- A delivery robot's lid is held shut by one latch in the middle, which grips a wire loop under the lid. Carry the loop's pull to the lid's two arms.
- Datum: the loop's centre, on top of the lid's 1.5 mm aluminium plate.
- Loop: fixed from below by two M4 screws, 18 mm either side of the datum.
- Arms: they lie on the same plate and are screwed to it; their inner faces are 163 mm either side.
- Load: 550 N straight down on the loop, when someone tries to force the lid.
- Height: 14 mm between plate and lid skin near the arms.
- 60 a year.

On its own, the 1.5 mm plate would bulge under a pull in its middle. A bar across it takes the loop's screws and presses on the plate right beside the arms, where their screws hold it.

It is 12 mm square and 325 mm long, which leaves 0.5 mm to each arm and 2 mm to the lid's skin. The weakest section is at the loop's screws, where a 4 mm hole leaves 8 mm of width: 275 N × 144 mm / 192 mm³ = 206 MPa. 6061-T6 yields at about 240, so it holds, though with little to spare.

Square bar needs only sawing, drilling and tapping. Four M4 threads go right through: two for the loop, and two at 152 mm either side that fix the bar's ends to the plate.

CAD program (FreeCAD, mm):

```python
"""Striker bar. Leads a pull on the striker into both arms."""

import FreeCAD as App
import Part
from FreeCAD import Vector

SIDES = (1, -1)  # left, right
LID_ARM = (12, 420)
LID_ARM_X = 169
STRIKER_SCREW_X, STRIKER_BAR_SCREW_X = 18, 152

size = LID_ARM[0]
length = 2 * LID_ARM_X - size - 1
bar = Part.makeBox(length, size, size, Vector(-length / 2, -size / 2, 0))
holes = [
    Part.makeCylinder(4 / 2, size, Vector(s * x, 0, 0))
    for x in (STRIKER_SCREW_X, STRIKER_BAR_SCREW_X)
    for s in SIDES
]

result = bar.cut(holes)
Part.show(result)
```
